- Turns a spindle's rotation into the stroke that swings two gripper jaws.
- Datum: its end toward the motor.
- Spindle: stainless, M5 × 0.8, reaching 5.7 to 8.4 mm into the pusher over the stroke.
- Guide: Ø8 H7 bore in hard anodised aluminium, 13 long; stroke 2.7.
- Cross pin: hardened, 4 m6 × 28, square to the axis at 17 mm. It must stay fast in the pusher; its ends keep the pusher from turning.
- Jaw forks pass on both sides, 8.4 apart. At the outer end of the stroke, 5 mm is free beyond the pin's centre.
- Pull on the pin: up to 365 N when gripping.
- Some 480 strokes each way a day, in food-grade grease.
- 500 pieces a year.

This piece is nut and slider at once, against stainless steel inside and hard anodised aluminium outside. Phosphor bronze runs well on both and doesn't gall. It is a plain turned pin, Ø7.96 × 21, tapped at one end, with the cross hole reamed in a jig.

The thread is 10 mm deep, so the spindle never reaches its end. Beside the thread 1.5 mm of wall remains. The cross hole is 3.98 mm and grips the pin by a press fit.

The weakest section is at that hole, where about 19.5 mm² is left: 365 / 19.5 = 19 MPa, which is low for bronze. Gripping pulls the pin against the outer end, so 2 mm of metal stays beyond the hole. A longer end would gain little and would approach the jaws. Both ends are chamfered by 0.5 mm, to enter the guide easily.

CAD program (CadQuery, mm):

```python
"""Pusher. The spindle's nut. Its cross pin swings both jaws, and keeps it from turning."""

import math
import cadquery as cq

PITCH = {2: 0.4, 2.5: 0.45, 3: 0.5, 4: 0.7, 5: 0.8, 6: 1}
DRILL_PAST = 1.5  # core hole beyond a blind thread
LEAD_IN = 0.5
PLAY = 0.02  # off the radius of a spigot
SPINDLE = 5
PUSHER, PUSHER_AT, PUSHER_LONG, PUSHER_THREAD = 8, 82, 21, 10
PIVOT_AT = 99
PIVOT_SEAT = 3.98


def tan(angle):
    return math.tan(math.radians(angle))


def blind_thread(depth, d=3, past=DRILL_PAST, point=118):
    """What a blind tapped hole takes out, from z = 0 down: the thread and its core hole."""
    core, end = (d - PITCH[d]) / 2, depth + past
    return (
        cq.Workplane("XZ")
        .polyline([(0, 0), (d / 2, 0), (d / 2, -depth), (core, -depth), (core, -end), (0, -end - core / tan(point / 2))])
        .close()
        .revolve(360, (0, 0, 0), (0, 1, 0))
    )


pivot_seat = (
    cq.Workplane("XZ", origin=(0, 0, PIVOT_AT - PUSHER_AT))
    .circle(PIVOT_SEAT / 2)
    .extrude(PUSHER, both=True)
)

result = (
    cq.Workplane("XY")
    .circle(PUSHER / 2 - PLAY)
    .extrude(PUSHER_LONG)
    .faces("<Z or >Z")
    .edges()
    .chamfer(LEAD_IN)
    .cut(blind_thread(PUSHER_THREAD, SPINDLE, point=140).rotate((0, 0, 0), (1, 0, 0), 180))
    .cut(pivot_seat)
)
```
